The metal heel link of a prosthetic foot has an opening in its tread through which a technician turns a small nut, and this part must close the opening against grit, keep the nut from turning while the wearer walks, and come out by hand. The opening is 22.7 mm long and 3.7 mm wide, broadens to 7.0 mm between 13.6 and 17.0 mm from its front end, and goes through a tread 1.5 mm thick with a hollow above most of it. The nut, 6.4 mm in diameter, has its lowest point 2.3 mm above the ground face and its middle 15.1 mm from the opening's front end, with eight radial holes 1.2 mm wide and 1 mm deep; 100 a year, walked on in mud and water.

A soft plug can seal, lock and be pried out again, so it is moulded in EPDM, which stands water and weather.

It follows the opening's outline but is 0.15 mm wider on each flank: 4.0 mm along the slot and 7.3 mm at the broad part. This squeeze holds it and seals the flanks. Lengthwise it is 0.15 mm longer at each end too: 23.0 mm in all and 3.7 mm at the broad part. A plug just as long as the opening, 22.7 mm and 3.4 mm, lets grit in at the ends if the moulding comes out 0.2 mm short; this one is then still 0.1 mm longer than its opening. It is 2 mm thick and sits 0.2 mm back from the ground face, so the metal takes the steps. Its upper 0.7 mm stands above the tread's wall and can spread there, which helps to keep it in.

A nub 1.1 mm across and 0.9 mm high points up at the middle of the nut and enters one of its holes by 0.8 mm. With eight holes, the nut can be locked at every eighth of a turn.

The ground side is one flat face, so the mould is a single cavity closed by a flat lid.

The part in CadQuery (millimetres):

```python
"""Slot plug."""

import cadquery as cq

HEEL_TREAD_Z = -9.5
STUD_HEAD_W = 3.5
STUD_SLOT_X, STUD_SLOT_HALF_W, ANCHOR_X, ANCHOR_END = 3.4, STUD_HEAD_W / 2 + 0.1, 17, 26.1
CAPSTAN_D = 6.4
CAPSTAN_H = 3
CAPSTAN_HOLE_DEPTH = 1
WINDOW_L = CAPSTAN_H + 0.4
WINDOW_HALF_W = CAPSTAN_D / 2 + 0.3
PLUG_T, PLUG_SINK, PLUG_SQUEEZE, PLUG_NUB_D = 2, 0.2, 0.15, 1.1  # a rubber plug shuts the slot, and its nub locks the nut


def make_slot_plug():
    """In the heel link's tread, drawn as it comes from the mould.

    x runs toward the heel and z up; the opening's front end is at x = 3.4 and the ground face at z = -9.5."""
    floor, half, wide = HEEL_TREAD_Z + PLUG_SINK, STUD_SLOT_HALF_W + PLUG_SQUEEZE, WINDOW_HALF_W + PLUG_SQUEEZE
    slot = cq.Workplane("XY", origin=(STUD_SLOT_X - PLUG_SQUEEZE, 0, floor)).box(
        ANCHOR_END - STUD_SLOT_X + 2 * PLUG_SQUEEZE, 2 * half, PLUG_T, centered=(False, True, False)
    )
    window = cq.Workplane("XY", origin=(ANCHOR_X - PLUG_SQUEEZE, 0, floor)).box(
        WINDOW_L + 2 * PLUG_SQUEEZE, 2 * wide, PLUG_T, centered=(False, True, False)
    )
    nub = (
        cq.Workplane("XY", origin=(ANCHOR_X + CAPSTAN_H / 2, 0, floor + PLUG_T))
        .circle(PLUG_NUB_D / 2)
        .extrude(CAPSTAN_HOLE_DEPTH - 0.1)
    )
    return slot.union(window).union(nub)


result = make_slot_plug()
```
